Three valves on a pull-out drawer plug into a fixed block; design that block. It passes wash liquid and water on to one common outlet and keeps the vacuum line to itself. 300 a year.

Take x from the machine's middle, y from its front, heights from the deck on which the block stands.

- Its rear rests on a bulkhead at y = 300, 1.52 thick, with M4 screws from behind at x = ±52, height 14.8.
- Valve spigots, 9.94 across with 7.5 x 1.5 O-rings, reach in to y = 290.5 at height 9.8: wash at x = -29, water at 0, vacuum at 29. They may arrive about 1 mm off line.
- Hose elbows with M10 x 1 taper studs, 6 long, screw in from above at (-71, 280) for liquid and (29, 280) for vacuum.
- Room: a side wall at x = -86.5, cables from x = 63, a moving table up to y = 250.

Pressure is 0.6 bar, vacuum 0.8 bar, the liquid salty.

All ways can be straight drillings, so the block is milled from acetal, which salty liquid doesn't attack. It measures 146 x 29 x 21 mm.

- One 9 mm hole, drilled from the left end at height 9.8, meets the wash and water bores and the liquid elbow. It stops just past x = 0, 17 mm short of the vacuum port. Its mouth is threaded M10 x 1 for a plug that ends flush, because the side wall is only half a millimetre away.
- The three sockets are 10 mm across and 10 mm deep. The O-rings have 1.25 mm, a squeeze of 17%. A lead-in of 1.2 mm catches spigots that come in off line.
- From each socket a 6 mm bore runs on to y = 280, the line of the elbows.
- The elbow ports are threaded 7.5 mm deep from above.
- Two blind M4 threads, 10.5 mm deep, hold the block to the bulkhead.

The part in CadQuery (millimetres):

```python
"""Manifold. One gallery joins the wash and water valves to the left elbow; the vacuum valve has the right elbow to itself."""

import cadquery as cq

SIDES = (-1, 1)
PITCH = {3: 0.5, 4: 0.7, 5: 0.8, 6: 1.0}  # ISO metric coarse
DECK_Z = 85.2
BULKHEAD_Y = 300
BORE = 6
PORT_X, PORT_Z = (-29, 0, 29), 95  # wash, water, vacuum
MANIFOLD_X, MANIFOLD_D, MANIFOLD_H = (-86, 60), 29, 21
ELBOWS = [(-71, 280), (PORT_X[2], 280)]
PIPE_D, PIPE_PITCH, PIPE_TAPPED = 10, 1, 9  # M10 x 1 ports
SPIGOT_D = 10
SPIGOT_DEEP = 10
SPIGOT_LEAD = 1.2
MANIFOLD_SCREWS, MANIFOLD_TAPPED = [(side * 52, 100) for side in SIDES], 10.5


def drill(plane, points, d, depth, point=False):
    """The cutter for holes that run along the plane's normal."""
    cutter = cq.Workplane(plane).pushPoints(points).circle(d / 2).extrude(depth)
    if point:
        for u, v in points:
            tip = cq.Solid.makeCone(d / 2, 0, 0.3 * d, plane.toWorldCoords((u, v, depth)), plane.zDir)
            cutter = cutter.union(cq.Workplane(obj=tip))
    return cutter


z, y = PORT_Z - DECK_Z, ELBOWS[0][1]

# each plane looks into the block
rear = cq.Plane.named("XZ", (0, BULKHEAD_Y, 0))
end = cq.Plane.named("YZ", (MANIFOLD_X[0], 0, 0))
top = cq.Plane.named("YX", (0, 0, MANIFOLD_H))

sockets = [(x, z) for x in PORT_X]
elbows = [(ey, ex) for ex, ey in ELBOWS]
screws = [(x, h - DECK_Z) for x, h in MANIFOLD_SCREWS]

manifold = (
    cq.Workplane("XY", origin=(MANIFOLD_X[0], BULKHEAD_Y - MANIFOLD_D, 0))
    .box(MANIFOLD_X[1] - MANIFOLD_X[0], MANIFOLD_D, MANIFOLD_H, centered=False)
    # valve sockets, with a lead-in at the mouth
    .cut(drill(rear, sockets, SPIGOT_D, SPIGOT_DEEP))
    .faces(">Y")
    .edges("%CIRCLE")
    .chamfer(SPIGOT_LEAD)
    .cut(drill(rear, sockets, BORE, BULKHEAD_Y - y))
    # gallery
    .cut(drill(end, [(y, z)], PIPE_D - PIPE_PITCH, PORT_X[1] - MANIFOLD_X[0] + BORE / 2 + 1, point=True))
    .cut(drill(end, [(y, z)], PIPE_D, PIPE_TAPPED))
    # elbows
    .cut(drill(top, elbows, PIPE_D - PIPE_PITCH, MANIFOLD_H - z + BORE / 2 + 0.5, point=True))
    .cut(drill(top, elbows, PIPE_D, PIPE_TAPPED - 1.5))
    # blind threads, with the tap drill two pitches deeper
    .cut(drill(rear, screws, 4, MANIFOLD_TAPPED))
    .cut(drill(rear, screws, 4 - PITCH[4], MANIFOLD_TAPPED + 2 * PITCH[4], point=True))
)

result = manifold
```
